Hinged under the roof of a quadcopter's shoulder, this arm carries the left rear rotor and folds through 42.3°. Datum, in mm: hinge axis and beam underside; x along the arm, y toward the side it folds to. The deck is at z 0.6. Its spigot, 11.55 across at the top, reaches z 3.2; a 5.2 boss comes down to z 8.3. A sprung ring between them (13 N, two 1.8 slots) turns with the arm. The shoulder's roof, at z 10.4, bears on the barrel through a shim 10 across and 0.5 thick, and ends up to 8.8 from the axis. A deck rib, up to z 4.3 and 14 to 17 behind the axis, must stop the open arm. A screw head with its top at z 2.4 lies 10.2 from the axis in that space. The rotor axis is at x 121.7, y -6.4, with a 17.2 gear and an 8.5 motor 9.75 further out. From below, a motor carrier sits in the pod's mouth under a lamp cover with two 1.4 screws, and a strip with two more closes the beam. Four leads with one fitted plug pass the hinge. A landing puts 10 N on a foot 140 out. Make 100,000 yearly.

The low roof is what shapes this arm. Its barrel can only run from z 0.9 to 9.9, while the beam outside is 14 mm high, so the beam ends in a step 9.3 mm from the axis and swings clear of the shoulder.

The stop has to work inside the shoulder. A hollow tail reaches 17 mm behind the hinge and meets the deck's rib. Its underside is at z 2.7, which clears the screw head by 0.3 mm.

A landing makes 10 × 140 = 1.4 N m. The two bearings are about 7 mm apart, so each takes some 200 N. Webs lead this from the beam into the barrel as far as x 26; just past them the channel sees about 14 MPa. The shallow root remains the place to test.

It is moulded in ABS, with walls of 1 mm in the beam, 1.25 mm in the pod and 1.4 mm round the barrel, and open below, so the leads are laid in with their plug on. Two ribs in the barrel drive the ring.

The part in FreeCAD (millimetres):

```python
"""Rear left arm."""

import math
import FreeCAD as App
import Part
from FreeCAD import Vector

WALL = 1.0
THIN = 1.0  # wall of small mouldings and ribs
DRAFT = 1.0
FINE_DRAFT = 0.6  # ribs, bosses and bores
SHUT_OFF = 3  # edges of windows, where one half of the mould shuts on the other
CORNER_R, ROOT_R = 0.5, 0.3  # inside corners between walls, and at the roots of ribs and bosses
PLAY = 0.15  # between mouldings that only locate each other

SCREW_PILOT, SCREW_BOSS = 1.1, 3.2
BEAM_W, BEAM_H, BEAM_R = 11, 14, 3
VENT_COUNT, VENT_FIRST, VENT_PITCH, VENT_W, VENT_L = 4, 13, 4, 1.5, 7.4

# The arm's own x runs from the hinge along the beam, its z from the beam's underside.
PIVOT, ROTOR = (31, -12), (111, 80)
HEADING = 52
LOBE_HEADING = 49  # heading of the motor lobe
OFFSET = -4  # of the beam, sideways from the hinge
BARREL = (0.9, 9.9)  # lower and upper end of the hinge barrel
HOOD = (45, 62)  # own headings at which the wires meet the barrel and leave it

BARREL_D, BARREL_BORE, BARREL_LID, PIVOT_D, PIVOT_PLAY = 14.6, 11.6, 1.7, 5.2, 0.15
CEILING = BARREL[1] - BARREL_LID
ROOT_CLEAR_R, ROOT_STEP = 9.3, 5.5
TAIL_L = 17
TAIL_ROOT = 4.6
TAIL_TIP = 2.8
TAIL_SKEW = 5
TAIL_UNDER = 2.7  # the tail passes over the head of the front hinge's screw
SHIM_D, SHIM_RIM = 10, 0.3
BARREL_KEY = (1.6, 4.75, 4.6)
KEY_LEAD = 0.9
ARM_COVER_FROM, ARM_COVER_SHORT, ARM_SCREW_IN, ARM_CUP_H = 14, 12, 15, 6.5
WIRE_PORT_W, WIRE_PORT_H = 6.5, 10  # for the wires and the motor's cooling air
BULKHEAD, WIRE_SIDE, WIRE_GAP, WIRE_WAY_H = (12.4, 13.8), 3.6, 1.5, 4.4
WEB_T, WEB_END = 1.3, 26
POD_D, POD_SIDE_H, POD_RIM_D, POD_H, POD_DISH = 21.4, 17.3, 18.2, 20.5, 1.3
LOBE = [(5, -8.1), (20.8, -4.9), (20.8, 4.9), (5, 8.1)]
LOBE_H, LOBE_CHAMFER, LOBE_EDGE = 16.3, 3, 0.7
POD_MOUTH, POD_WALL, POD_LID = 0.95, 1.25, 1.05
EAR, EAR_FOOT_D, EAR_FOOT_H, EAR_H = (1.5, 12.1), 4.8, 2.5, 8.2
FORK_X = 14.2
LEG_X = (16.2, 20.7)
NECK_D = 5

ORIGIN, UP = Vector(0, 0, 0), Vector(0, 0, 1)

# The pod's place on the arm.
POD = App.Placement(
    App.Rotation(UP, -HEADING).multVec(Vector(ROTOR[0] - PIVOT[0], ROTOR[1] - PIVOT[1], 0)),
    App.Rotation(UP, LOBE_HEADING - HEADING))
POD_X = POD.Base.x


def on_arm(shape):
    """A shape of the pod, moved to its place on the arm."""
    return shape.transformed(POD.toMatrix())


def lean(height, draft):
    return abs(height) * math.tan(math.radians(draft))


def polar(r, angle):
    return r * math.cos(math.radians(angle)), r * math.sin(math.radians(angle))


def rect(x0, x1, y0, y1):
    return [(x0, y0), (x1, y0), (x1, y1), (x0, y1)]


def outline(points, z, inset=0.0):
    """A closed polygon at height z, with every side moved inward by inset."""
    corners = [Vector(x, y, z) for x, y in points]
    pairs = list(zip(corners, corners[1:] + corners[:1]))
    turn = math.copysign(1, sum(a.cross(b).z for a, b in pairs))
    normals = [Vector(0, 0, turn).cross(b - a).normalize() for a, b in pairs]
    moved = [p + (m + n) * (inset / (1 + m.dot(n))) for p, m, n in zip(corners, normals[-1:] + normals, normals)]
    return Part.makePolygon(moved + moved[:1])


def block(points, root, tip, draft=FINE_DRAFT, inset=0.0):
    """A prism that has its size at height root, and narrows toward height tip."""
    return Part.makeLoft([outline(points, root, inset), outline(points, tip, inset + lean(tip - root, draft))], True, True)


def turned(profile, at=(0, 0)):
    """A solid of revolution about the upright through at, from (radius, height) points."""
    points = [Vector(r, 0, z) for r, z in profile]
    face = Part.Face(Part.makePolygon(points + points[:1]))
    return face.revolve(ORIGIN, UP, 360).translated(Vector(at[0], at[1], 0))


def peg(at, d, root, tip, draft=FINE_DRAFT):
    """A round boss or core pin that has its size at height root, and narrows toward height tip."""
    return turned([(0, root), (d / 2, root), (d / 2 - lean(tip - root, draft), tip), (0, tip)], at)


def bore(at, d, mouth, floor, lead=0.25):
    """A straight hole with a lead-in at its mouth."""
    way = math.copysign(1, floor - mouth)
    return turned([(0, mouth), (d / 2 + lead, mouth), (d / 2, mouth + way * lead), (d / 2, floor), (0, floor)], at)


def pilot(at, mouth, depth, lead=0.25):
    """The cored hole of a thread-forming screw, which has its size half way down."""
    r, taper = SCREW_PILOT / 2, lean(depth / 2, FINE_DRAFT)
    return turned([(0, mouth), (r + taper + lead, mouth), (r + taper, mouth + lead), (r - taper, mouth + depth), (0, mouth + depth)], at)


def across(points, x0, x1):
    """A (y, z) profile drawn out along x."""
    corners = [Vector(x0, y, z) for y, z in points]
    return Part.Face(Part.makePolygon(corners + corners[:1])).extrude(Vector(x1 - x0, 0, 0))


def inside_corners(part, where):
    """The edges along which two faces meet in a notch, chosen by their middles."""
    corners = []
    for edge in part.Edges:
        if edge.Degenerated:
            continue
        middle = edge.valueAt(edge.getParameterByLength(edge.Length / 2))
        if not where(middle):
            continue
        faces = part.ancestorsOfType(edge, Part.Face)
        if len(faces) != 2:
            continue
        one, other = [face.normalAt(*face.Surface.parameter(middle)) for face in faces]
        # beside a notch there is material, beside an outside corner there is none
        if math.degrees(one.getAngle(other)) > 40 and part.isInside(middle + (one - other) * 0.05, 0.001, False):
            corners.append(edge)
    return corners


def around(point, places, reach):
    """Whether the point or its mirror image lies, in plan, within reach of one of the places."""
    return any(math.hypot(abs(point.x) - x, point.y - y) < reach for x, y in places)


def screw_post(at, root, tip):
    """A boss whose size holds at its tip, with a pilot hole."""
    return peg(at, SCREW_BOSS, tip, root, -FINE_DRAFT).cut(pilot(at, tip, root - tip))


def tail_side(x):
    """Half width of the rear arm's tail, x from the hinge."""
    return TAIL_ROOT + (TAIL_TIP - TAIL_ROOT) * x / TAIL_L


def pod_plan(inset, root, tip, draft):
    """The pod's two-lobed outline as a drafted prism."""
    return peg((0, 0), POD_D - 2 * inset, root, tip, draft).fuse(block(LOBE, root, tip, draft, inset)).removeSplitter()


def pod_body(inset):
    """Round gear housing and motor lobe; with an inset, the room inside."""
    lid, r = min(inset, POD_LID), POD_D / 2 - inset
    side, rim, dish = r - lean(POD_SIDE_H, DRAFT), POD_RIM_D / 2, POD_H - POD_DISH
    if inset:
        drum = turned([(0, 0), (r, 0), (side, POD_SIDE_H - lid / 2), (side - 1, dish - lid), (0, dish - lid)])
    else:
        drum = turned([(0, 0), (r, 0), (side, POD_SIDE_H), (rim + 0.1, dish - 0.3), (rim, POD_H), (rim - THIN, POD_H), (rim - THIN - 0.3, dish), (0, dish)])
    lobe = block(LOBE, 0, LOBE_H - lid, DRAFT, inset)
    top = [e for e in lobe.Edges if e.CenterOfMass.z > LOBE_H - lid - 0.01]
    lobe = lobe.makeChamfer(LOBE_CHAMFER - 0.6 * inset, [max(top, key=lambda e: e.CenterOfMass.x)])
    edges = [e for e in lobe.Edges
             if e.CenterOfMass.z > 1 and e.CenterOfMass.x > LOBE[0][0] + 1 + inset and abs(e.CenterOfMass.y) > 1]
    lobe = lobe.makeFillet(CORNER_R if inset else LOBE_EDGE, edges)
    return drum.fuse(lobe).removeSplitter()


def ears(d, root, tip, draft=DRAFT):
    """The screw ear on each side of the pod, webbed to its wall."""
    x, y = EAR
    web = block(rect(x - d / 2 + 0.3, x + d / 2 - 0.3, POD_D / 2 - 1.2, y), root, tip, draft)
    ear = peg(EAR, d, root, tip, draft).fuse(web).removeSplitter()
    return [ear, ear.mirror(ORIGIN, Vector(0, 1, 0))]


EAR_HOLES = [EAR, (EAR[0], -EAR[1])]


def beam(inset):
    start, end = ROOT_STEP + inset, POD_X - (0 if inset else 3)
    half, high, r = BEAM_W / 2 - inset, BEAM_H - inset, BEAM_R - inset
    middle = half - lean(high, DRAFT) - r * math.tan(math.radians(45 - DRAFT / 2))  # of the rounded edges
    out, up = polar(r, DRAFT)

    def at(y, z):
        return Vector(0, OFFSET + y, z)

    foot1, side1, top1 = at(-half, 0), at(-middle - out, high - r + up), at(-middle, high)
    foot2, side2, top2 = at(half, 0), at(middle + out, high - r + up), at(middle, high)
    round1 = Part.Circle(at(-middle, high - r), Vector(-1, 0, 0), r)
    round2 = Part.Circle(at(middle, high - r), Vector(-1, 0, 0), r)
    section = Part.Wire([
        Part.makeLine(foot1, side1),
        round1.toShape(round1.parameter(side1), round1.parameter(top1)),
        Part.makeLine(top1, top2),
        round2.toShape(round2.parameter(top2), round2.parameter(side2)),
        Part.makeLine(side2, foot2),
        Part.makeLine(foot2, foot1)])
    bar = Part.Face(section).extrude(Vector(end, 0, 0))
    return bar.common(block(rect(start, end + 1, -BEAM_W, BEAM_W), 0, BEAM_H + 1, DRAFT))


def tongue(inset):
    """It joins the beam to its barrel, and runs out along the barrel's side without a kink. It lies under the shoulder's roof."""
    near, far, end = OFFSET - BEAM_W / 2 + 0.1, OFFSET + BEAM_W / 2 - 0.2, BULKHEAD[0]
    side = [(-5.2, -4.9), (-2.6, -7.9), (ROOT_STEP + 0.5, near), (end, near)]
    return block([*side, (end, far), (0, far)], 0, BARREL[1] - inset * BARREL_LID / WALL, DRAFT, inset)


def barrel_bore():
    """The inside of the barrel."""
    return peg((0, 0), BARREL_BORE + 2 * lean(CEILING - BARREL[0], FINE_DRAFT), BARREL[0], CEILING)


def barrel_keys():
    """Two pointed ribs that drive the detent ring"""
    wide, inner, long = BARREL_KEY
    half, tip = wide / 2, CEILING - long
    point = across([(-half, CEILING), (-half, tip + KEY_LEAD), (-0.2, tip), (0.2, tip), (half, tip + KEY_LEAD), (half, CEILING)], 0, BARREL_D)
    key = point.common(block(rect(inner, BARREL_BORE / 2 + 0.5, -half, half), CEILING, tip))
    return [key, key.rotated(ORIGIN, UP, 180)]


def hood(inset):
    """It leads the wires round the outside of the barrel, and is open underneath so that they are laid in with their plug on"""
    meets, leaves = HOOD
    low, high = (0 if inset else BARREL[0]), WIRE_WAY_H + WALL - inset

    def plan(z):
        r, end = BARREL_D / 2 + WIRE_GAP + WALL + 0.1 - inset - lean(z, FINE_DRAFT), leaves + 10
        arc = [Vector(*polar(r, a), z) for a in (meets, (meets + end) / 2, end)]
        inward = Vector(*polar(1, meets - 90), 0)
        foot = arc[0] + inward * ((arc[0].y - OFFSET - WIRE_SIDE + WIRE_GAP / 2) / -inward.y)
        path = [arc[2], Vector(0, 0, z), foot, arc[0]]
        return Part.Wire([Part.Arc(*arc).toShape(), *(Part.makeLine(a, b) for a, b in zip(path, path[1:]))])

    # its mouth leans for the mould, and the room runs out past it
    mouth = block(rect(-30, 30, -30, 0.4 if inset else 0.1), -1, BEAM_H, SHUT_OFF + 1)
    return Part.makeLoft([plan(low), plan(high)], True, True).common(mouth.rotated(ORIGIN, UP, leaves))


def tail(inset):
    """The rear arm's lever inside the shoulder; with an inset, the room inside"""
    start, end, top = (BARREL_D / 2 + 0.1 if inset else BARREL_BORE / 2), TAIL_L + 1, BARREL[1] - 1.3 * inset
    plan = [(-x, side * (tail_side(x) - 1.2 * inset)) for x, side in ((start, 1), (end, 1), (end, -1), (start, -1))]
    lever = block(plan, TAIL_UNDER, top).rotated(ORIGIN, UP, TAIL_SKEW)
    lever = lever.common(block(rect(1.3 * inset - TAIL_L, 1, -9, 9), TAIL_UNDER, top))
    if inset:
        lever = lever.makeFillet(CORNER_R, [e for e in lever.Edges if e.CenterOfMass.z > TAIL_UNDER + 0.1])
    return lever


def root_ribs():
    """Webs that carry a landing from the beam into the barrel, and a bulkhead across the beam's root, with a slot for the wires"""
    (start, end), near, lane = BULKHEAD, OFFSET - BEAM_W / 2, OFFSET + WIRE_SIDE - WIRE_GAP / 2
    bulkhead = block(rect(start, end, near, near + BEAM_W), BEAM_H, 0)
    bulkhead = bulkhead.cut(block(rect(start - 1, end + 1, lane - WEB_T / 2, near + BEAM_W - WALL), 0, WIRE_WAY_H))
    within = (start + end) / 2
    side = across([(0, 0), (within, 0), (within, THIN + PLAY), (end + 4, THIN + PLAY), (WEB_END, BEAM_H - 3), (WEB_END, BEAM_H), (0, BEAM_H)], -BEAM_W, BEAM_W)
    side = side.rotated(ORIGIN, UP, -90)
    middle = OFFSET - 0.8
    webs = [rect(0, WEB_END + 1, lane - WEB_T, lane),
            [(0, middle - WEB_T + 0.2), (within, middle - WEB_T / 2), (WEB_END + 1, middle - WEB_T / 2), (WEB_END + 1, middle + WEB_T / 2), (within, middle + WEB_T / 2), (0, middle + WEB_T)],
            [(-6, near), (end, near), (end, near + WALL), (0, near + 3.4), (-6, near + 3.4)]]
    return [bulkhead, *(block(plan, BEAM_H, 0).common(side) for plan in webs)]


def carrier_seats():
    """Ribs in the pod that take thrust and landing loads from the carrier"""
    drum = block(rect(POD_D / 2 - POD_WALL - 0.45, POD_D / 2, -0.55, 0.55), THIN, POD_H, -FINE_DRAFT)
    lobe = [block(rect(LEG_X[0] - 0.8, LEG_X[0] + 0.3, s * 2, s * 8), THIN, POD_H, -FINE_DRAFT) for s in (1, -1)]
    body = pod_body(POD_WALL / 2)
    return [rib.common(body) for rib in (*lobe, drum.rotated(ORIGIN, UP, 125), drum.rotated(ORIGIN, UP, -125))]


def arm_room(inset):
    """Channel, root and pod, as they open to the underside."""
    channel = beam(inset).cut(on_arm(peg((0, 0), POD_D + 0.2, 0, BEAM_H, -FINE_DRAFT)))
    channel = channel.cut(peg((0, 0), 2 * (ROOT_CLEAR_R + inset), 0, BEAM_H, -DRAFT))
    root = tongue(inset).common(block(rect(0, BULKHEAD[1], -BEAM_W, BEAM_W), 0, BEAM_H, 0))
    channel = channel.fuse(root).removeSplitter()
    port = block(rect(POD_X - 15, POD_X - 4, OFFSET - WIRE_PORT_W / 2, OFFSET + WIRE_PORT_W / 2), 0, WIRE_PORT_H)
    return channel.multiFuse([port, hood(inset), on_arm(pod_body(inset * POD_WALL / WALL))]).removeSplitter()


ARM_SCREWS = [(ARM_COVER_FROM + ARM_SCREW_IN, OFFSET), (POD_X - ARM_COVER_SHORT - ARM_SCREW_IN - 6, OFFSET)]


def arm_openings():
    """Open to the top: vents, the neck's hole and the pivot hole."""
    vents = [block(rect(at - VENT_W, at, OFFSET - VENT_L / 2, OFFSET + VENT_L / 2), BEAM_H + 1, BEAM_H - 2)
             for at in (POD_X - VENT_FIRST - k * VENT_PITCH for k in range(VENT_COUNT))]
    return [*vents, bore((0, 0), PIVOT_D + PIVOT_PLAY, BARREL[1], CEILING), on_arm(peg((0, 0), NECK_D + 0.8, POD_H, POD_H - POD_DISH - POD_LID, 0))]


def under_barrel():
    """Clears the deck, and runs out gently into the beam's underside."""
    return turned([(0, -1), (BULKHEAD[0], -1), (BULKHEAD[0], 0), (ROOT_CLEAR_R - 1, BARREL[0]), (0, BARREL[0])])


def make_arm():
    (low, top), room = BARREL, arm_room(WALL)

    def on_pod(p):
        return POD.inverse().multVec(p)

    def inside(p):
        return p.z > WIRE_WAY_H + 0.1 and room.isInside(p, 0.01, True)

    def lane(p):  # the wires need all of it
        return p.x < BULKHEAD[1] - 0.5 and p.y > OFFSET + WIRE_SIDE - WIRE_GAP / 2 - 0.1

    def at_root(p):
        return (not lane(p) and not around(p, ARM_SCREWS, SCREW_PILOT) and on_pod(p).x < 0
                and not around(on_pod(p), [(0, 0)], POD_D / 2) and inside(p))

    # the rear beam ends in a step round the shoulder's corner
    part = beam(0).cut(peg((0, 0), 2 * ROOT_CLEAR_R, top, BEAM_H + 1, -DRAFT))
    part = part.fuse(tail(0)).cut(tail(WALL))
    part = part.multiFuse([peg((0, 0), BARREL_D, 0, top), tongue(0), hood(0)]).removeSplitter()
    pod = [pod_body(0), *ears(EAR_FOOT_D, 0, EAR_FOOT_H), *ears(SCREW_BOSS + 0.3, 0, EAR_H)]
    part = part.multiFuse([on_arm(s) for s in pod]).removeSplitter()
    part = part.cut(room.cut([peg((0, 0), BARREL_D + 0.1, 0, BEAM_H, -FINE_DRAFT), *root_ribs()])).removeSplitter()
    part = part.multiFuse([screw_post(at, BEAM_H - WALL / 2, ARM_CUP_H) for at in ARM_SCREWS]).removeSplitter()
    part = part.makeFillet(ROOT_R, inside_corners(part, at_root))

    part = part.cut(on_arm(pod_plan(POD_MOUTH, 0, THIN, DRAFT))).removeSplitter()  # seat of the motor carrier
    part = part.cut(under_barrel()).removeSplitter()
    part = part.cut([barrel_bore(), bore((0, 0), BARREL_BORE + 0.1, low, low + 1, 0.35)]).removeSplitter()
    part = part.makeFillet(CORNER_R, inside_corners(part, lambda p: around(p, [(0, 0)], BARREL_BORE / 2 + 0.05) and p.z > CEILING - 0.1))

    part = part.multiFuse([*barrel_keys(), *(on_arm(rib) for rib in carrier_seats())]).removeSplitter()
    part = part.makeFillet(ROOT_R, inside_corners(part, lambda p: FORK_X < on_pod(p).x < LEG_X[0] - 0.5 and inside(p)))

    rim = turned([(SHIM_D / 2 + 0.1, top), (SHIM_D / 2 + 0.2, top + SHIM_RIM), (SHIM_D / 2 + 1.2, top + SHIM_RIM), (SHIM_D / 2 + 1.3, top)])
    part = part.fuse(rim).removeSplitter()  # centres the shim
    part = part.cut([on_arm(pilot(at, 0, EAR_H - 1.4)) for at in EAR_HOLES])
    return part.cut(arm_openings()).removeSplitter()


result = make_arm()
Part.show(result)
```
